A drone's booms plug into sleeves and lock by themselves; thumb and finger free them again. Design the rocker that works one lock, 320 a year. It sits in a well 101.6 mm long and 57.6 mm wide, and turns on an axis across the boom at the middle of the well's length, 30 mm from the boom's own axis. The sleeve has a radius of 33 mm, and the well's floor is a cylinder of 34.65 mm radius round the boom. Two 4 mm pins enter from the sides and end 22.5 mm from the middle. A 6 mm steel bolt, 36 mm from the pivot toward the sleeve's mouth, must rise 3.6 mm to free the boom. Its tip is bevelled; along its middle it reaches from 28.6 to 41.6 mm from the boom's axis. On the other side, 26 mm from the pivot, a spring of 10 mm diameter stands on the sleeve, 9 mm long as fitted, and pushes outward with 6 N. It works outdoors, in rain and dust.

The boom's pull goes from the bolt into the sleeve, so the rocker only lifts the bolt. PA12 is strong enough, and printing gives the hollow shape with its seats in one piece.

The rocker is 99 × 56 mm. It is 0.8 mm clear of the well at its sides and at the mouth's end, and 1.8 mm at the other end. A single pin across would run through the sleeve, since the pivot lies inside its radius. So each side has its own boss and a 4.3 mm hole for a short pin.

It swings 7°, which lifts the bolt by 36 × sin 7° = 4.4 mm. The underside is cut to the well's round floor in both end positions, so a surface stops the rocker at each end. At rest its pins still hold it in, against the spring's 6 N and the floor's 6 × 26 / 50 = 3 N, 9 N in all.

The face is a 2.5 mm wall with its edges chamfered by 3 mm. Behind it are a 6.2 mm seat, where the bolt is bonded in, and a cup for the spring. A slot and two 5 mm holes pierce the face. They lie over the pivot and can't show whether the bolt is in, so the lock is checked by the rocker itself: while the bolt still rides on the boom, the end toward the mouth stands 3.6 × 50 / 36 = 5 mm out. Paint stays out of the holes.

The model, in CadQuery:

```python
"""Latch lever."""

import cadquery as cq

BOND, SLIP = 0.1, 0.3  # a glue line; the play round a pin, a spring or the sleeve
PRINT_WALL, STRONG_WALL = 1.5, 2  # printed fairings, and prints that carry something
SLEEVE_D = 66
LEVER = (100, 56)
LEVER_X = 44
LEVER_WALL = 2.5
LEVER_EDGE = 3
LEVER_SLOT, LEVER_EYES = (20, 6), (43, 5)  # a slot's length and width, and the pitch and diameter of the holes beside it; the bolt can't be seen through them
PIVOT_X, PIVOT_PIN, PIVOT_Z, PIVOT_BOSS, LATCH_SWING = 30, (4, 12), 22.5, 10, 7
LATCH_ARM = 36
LATCH_PIN = (6, 13)
LATCH_TIP = 28.6
SPRING_ARM, LATCH_SPRING = 26, (0.8, 10, 3, 13, 9)  # wire, diameter, active coils, free and fitted length
WELL_FLOOR = (SLEEVE_D + SLIP) / 2 + PRINT_WALL


def make_latch_lever():
    """A spring holds its bolt in; thumb and finger on the wing's ends of both rockers free the boom. At each end of its swing it lies on the floor of its well."""
    # a rocker's frame: X outward, Y toward the wing, Z along its pivot
    face, under, back = LEVER_X - PIVOT_X, LEVER_X - PIVOT_X - LEVER_WALL, -PIVOT_BOSS / 2
    lever = (
        cq.Workplane("XY")
        .polyline([(back, -PIVOT_BOSS), (back, PIVOT_BOSS), (0, LEVER[0] / 2 - 1), (face, LEVER[0] / 2 - 2), (face, -LEVER[0] / 2), (0, -LEVER[0] / 2)])
        .close()
        .extrude(LEVER[1] / 2, both=True)
        .faces(">X")
        .edges()
        .chamfer(LEVER_EDGE)
    )

    pin_boss = cq.Workplane("YZ", origin=(under, -LATCH_ARM, 0)).circle(LATCH_PIN[0]).extrude(back - face)
    pocket = (
        cq.Workplane("YZ", origin=(under, -1, 0))
        .rect(LEVER[0] - 2 - 2 * LEVER_WALL, LEVER[1] - 2 * LEVER_WALL)
        .extrude(back - face)
        .edges("|X")
        .fillet(2)
        .cut(pin_boss)
    )
    lever = lever.cut(pocket)

    pivot_boss = cq.Workplane("XY", origin=(0, 0, PIVOT_Z)).circle(PIVOT_BOSS / 2 - 1).extrude(LEVER[1] / 2 - PIVOT_Z)
    lever = lever.union(pivot_boss).union(pivot_boss.mirror("XY"))

    spring_boss = cq.Workplane("YZ", origin=(under, SPRING_ARM, 0)).circle(LATCH_SPRING[1] / 2 + STRONG_WALL).extrude(-PRINT_WALL)
    lever = lever.union(spring_boss)

    openings = (
        cq.Workplane("YZ", origin=(face, 0, 0))
        .slot2D(*LEVER_SLOT, 90)
        .pushPoints([(0, -LEVER_EYES[0] / 2), (0, LEVER_EYES[0] / 2)])
        .circle(LEVER_EYES[1] / 2)
        .extrude(-LEVER_WALL)
    )
    lever = lever.cut(openings)

    well = cq.Workplane("XZ", origin=(-PIVOT_X, 0, 0)).circle(WELL_FLOOR).extrude(LEVER[0], both=True)
    for swing in (0, LATCH_SWING):
        lever = lever.cut(well.rotate((0, 0, 0), (0, 0, 1), -swing))

    lever = lever.cut(cq.Workplane("XY").circle((PIVOT_PIN[0] + SLIP) / 2).extrude(LEVER[1] / 2, both=True))

    seats = (
        (-LATCH_ARM, LATCH_PIN[0] + 2 * BOND, LATCH_TIP + LATCH_PIN[1] + BOND),
        (SPRING_ARM, LATCH_SPRING[1] + 2 * SLIP, SLEEVE_D / 2 + LATCH_SPRING[4]),
    )
    for y, d, x in seats:
        lever = lever.cut(cq.Workplane("YZ", origin=(0, y, 0)).circle(d / 2).extrude(x - PIVOT_X))
    return lever


result = make_latch_lever()
```
